- Moving half of a cable clamp under the lid of a wall cabinet. It presses a bundle up to 120 wide and 40 thick against a fixed rubber jaw.
- Datum: line through two M6 studs that hang from the lid, 170 apart. Their weld collars are 7.5 across.
- Fixed jaw's face: 73 behind the datum. The lid's front flange is 62 ahead of it, with a small bend radius in the corner.
- A rubber jaw 10 thick, 14 high and 145 long is glued to this part, facing the fixed one. With no cable the jaws must meet.
- Held by a nut and an 18 mm washer on each stud, and set by hand.
- It must be earthed through those nuts.
- 3,000 a year; dry indoor air.

The part has to open by more than 40, lock anywhere and conduct at its nuts. Galvanised DX51D, 1.52 thick and left unpainted, does the last without a lead.

It is a plate 194 x 72 with a 16 mm lip, which backs the 14 mm rubber jaw over nearly its full height. The lip's face stands 63 behind the studs when closed, so the 10 mm jaw just meets the fixed one.

Two slots of 58 x 9 run fore and aft on the studs. They clear the 7.5 collars and give 50 of travel. The washers still bear on 4.5 each side of a slot. Fully open, the plate's front edge is 59 ahead of the studs, short of the lid's flange.

Laser cutting and one fold make it, with no tooling of its own.

The model, in FreeCAD:

```python
"""Cable slider, drawn upside down: Z = 0 lies against the lid and the lip, which hangs down in use, points up.

Y runs rearward from the plate's front edge, which is 9 ahead of the stud line when closed.
"""

import math

import FreeCAD as App
import Part
from FreeCAD import Vector

T = 1.52
BEND_R = 1.5
SLIDER_L, SLIDER_D, SLIDER_LIP, SLIDER_TRAVEL = 194, 72, 16, 50
SLIDER_STUD_X, SLIDER_STUD_Y, SLIDER_SLOT, SLIDER_SLOT_L = 85, 9, 9, SLIDER_TRAVEL + 8

x0 = -SLIDER_L / 2
bend_y, bend_z = SLIDER_D - T - BEND_R, T + BEND_R
c45 = math.sqrt(0.5)

p1 = Vector(x0, 0, 0)
p2 = Vector(x0, bend_y, 0)
p3 = Vector(x0, SLIDER_D, bend_z)
p4 = Vector(x0, SLIDER_D, SLIDER_LIP)
p5 = Vector(x0, SLIDER_D - T, SLIDER_LIP)
p6 = Vector(x0, SLIDER_D - T, bend_z)
p7 = Vector(x0, bend_y, T)
p8 = Vector(x0, 0, T)
outer_mid = Vector(x0, bend_y + (T + BEND_R) * c45, bend_z - (T + BEND_R) * c45)
inner_mid = Vector(x0, bend_y + BEND_R * c45, bend_z - BEND_R * c45)

profile = Part.Wire([
    Part.LineSegment(p1, p2).toShape(),
    Part.Arc(p2, outer_mid, p3).toShape(),
    Part.LineSegment(p3, p4).toShape(),
    Part.LineSegment(p4, p5).toShape(),
    Part.LineSegment(p5, p6).toShape(),
    Part.Arc(p6, inner_mid, p7).toShape(),
    Part.LineSegment(p7, p8).toShape(),
    Part.LineSegment(p8, p1).toShape(),
])
slider = Part.Face(profile).extrude(Vector(SLIDER_L, 0, 0))

slot_y = SLIDER_STUD_Y + SLIDER_TRAVEL / 2
slots = []
for x in (-SLIDER_STUD_X, SLIDER_STUD_X):
    r = SLIDER_SLOT / 2
    y1 = slot_y - SLIDER_SLOT_L / 2 + r
    y2 = slot_y + SLIDER_SLOT_L / 2 - r
    a, b = Vector(x + r, y1, 0), Vector(x + r, y2, 0)
    c, d = Vector(x - r, y2, 0), Vector(x - r, y1, 0)
    outline = Part.Wire([
        Part.LineSegment(a, b).toShape(),
        Part.Arc(b, Vector(x, y2 + r, 0), c).toShape(),
        Part.LineSegment(c, d).toShape(),
        Part.Arc(d, Vector(x, y1 - r, 0), a).toShape(),
    ])
    slots.append(Part.Face(outline).extrude(Vector(0, 0, T)))

result = slider.cut(slots)
Part.show(result)
```
